Inside an underwater drone, a gear motor turns each of two dive planes. This part joins the motor to the round housing that holds the plane's shaft.

Distances along the shaft count from the housing's flat end face.

- Housing: 50 mm bore; four M3 threads on a 59 mm circle.
- Motor: 42 mm face with a 22 mm pilot, 2 mm high, and four M3 threads on a 32 mm circle. Its hexagon ends 15.5 mm out of that face. The first 5.8 mm are a round 10 mm neck, which must not touch the plane's shaft.
- The shaft's hexagon socket starts 1 mm inside the housing and is 10 mm deep. The hexagon must not bottom.
- Screw heads of an encoder come to 3.5 mm inside the end face.
- The encoder's 3 mm lead leaves 23.5 mm off the axis and must not chafe.
- Everything is fitted through a 70 mm bore.
- Torque: 4 N m, 6 at peak. Dry air. Needed: 20 a year.

Motor and shaft share a stiff hexagon joint, so the two centring diameters must run true to each other. That makes this a turned part: both pilots are cut in one chucking, from 6061 bar.

The thickness follows from the hexagon. With a 5 mm plate it reaches 10.5 mm into the housing. The socket ends at 11, so 0.5 mm stays free and 9.5 mm engage. The motor's round neck ends at 0.8, which leaves 0.2 mm to the shaft's end.

A 49.94 mm spigot, 2 mm high, centres the plate in the housing, and a 22 mm bore takes the motor's pilot. The outside is 68 mm, 1 mm a side less than the bore it passes. The motor's screws go in from the housing's side and are countersunk, so nothing stands up towards the encoder. At 6 N m each carries 6 / 0.016 / 4 = 94 N across.

A 6 mm hole at 23.5 mm radius leaves room for a soft sleeve round the lead. It cuts through the spigot's edge, which still centres on the rest of its rim.

The model, in build123d:

```python
"""Motor plate. The housing's end face lies at z = -22, and +z runs into the housing."""

import math
from build123d import *

CLEAR = {3: 3.4, 4: 4.5, 5: 5.5, 6: 6.6, 10: 11}
PORT_BORE = 70
CARTRIDGE_IN = -22
CARTRIDGE_ROOM_D = 50
MOTOR_PLATE_T, MOTOR_PLATE_PCD, GEARBOX_PCD, GEARBOX_PILOT = 5, 59, 32, 22
ENCODER_LEAD_D, ENCODER_LEAD_R = 6, 23.5
FORE = (1, 0, 0)
PORT = (0, 1, 0)
UP = (0, 0, 1)
DOWN = (0, 0, -1)
CUT = Mode.SUBTRACT


def facing(x, y, z, way=UP):
    """A place on a face; way points out of the material."""
    return Plane((x, y, z), x_dir=PORT if way[0] else FORE, z_dir=way).location


def lifted(places, by):
    return [place * Pos(0, 0, by) for place in places]


def ring(pcd, count, z=0, way=UP, start=0):
    turns = [math.radians(start + 360 * k / count) for k in range(count)]
    return [facing(pcd / 2 * math.cos(t), pcd / 2 * math.sin(t), z, way) for t in turns]


def half_section(points):
    """The face that a turned piece is revolved from: (radius, z) round its outline."""
    return Face(Wire.make_polygon([(r, 0, z) for r, z in points]))


def sink(places, outline):
    """Cuts a stepped hole at each place: (radius, depth) from its mouth down."""
    tool = Solid.revolve(half_section([(0, -outline[0][1]), *((r, -depth) for r, depth in outline)] + [(0, -outline[-1][1])] * (outline[-1][0] > 0)), 360, Axis.Z)
    with Locations(*places):
        add(tool, rotation=(0, 0, 50), mode=CUT)


def holes(places, d, depth, above=0):
    sink(places, [(d / 2, -above), (d / 2, depth)])


def countersunk(places, d, depth):
    """For ISO 10642 heads."""
    sink(places, [(1.12 * d, 0), (CLEAR[d] / 2, 1.12 * d - CLEAR[d] / 2), (CLEAR[d] / 2, depth)])


MOTOR_PLATE_HOLES = ring(MOTOR_PLATE_PCD, 4, CARTRIDGE_IN, DOWN, 45)
ENCODER_LEAD = facing(-ENCODER_LEAD_R, 0, CARTRIDGE_IN - MOTOR_PLATE_T, DOWN)
GEARBOX_HOLES = ring(GEARBOX_PCD, 4, CARTRIDGE_IN)
MOTOR_FACE, MOTOR_PILOT_T = CARTRIDGE_IN - MOTOR_PLATE_T, 2
MOTOR_PLATE_R, MOTOR_PILOT_R = PORT_BORE / 2 - 1, CARTRIDGE_ROOM_D / 2 - 0.03
MOTOR_PLATE_OUTLINE = [(GEARBOX_PILOT / 2, MOTOR_FACE), (MOTOR_PLATE_R - 0.5, MOTOR_FACE), (MOTOR_PLATE_R, MOTOR_FACE + 0.5), (MOTOR_PLATE_R, CARTRIDGE_IN),
                       (MOTOR_PILOT_R, CARTRIDGE_IN), (MOTOR_PILOT_R, CARTRIDGE_IN + MOTOR_PILOT_T - 0.5), (MOTOR_PILOT_R - 0.5, CARTRIDGE_IN + MOTOR_PILOT_T),
                       (GEARBOX_PILOT / 2, CARTRIDGE_IN + MOTOR_PILOT_T)]

with BuildPart() as plate:
    revolve(half_section(MOTOR_PLATE_OUTLINE), Axis.Z)
    holes(lifted(MOTOR_PLATE_HOLES, MOTOR_PLATE_T), CLEAR[3], MOTOR_PLATE_T)
    holes([ENCODER_LEAD], ENCODER_LEAD_D, MOTOR_PLATE_T + MOTOR_PILOT_T)
    countersunk(lifted(GEARBOX_HOLES, MOTOR_PILOT_T), 3, MOTOR_PLATE_T + MOTOR_PILOT_T)

result = plate.part
```
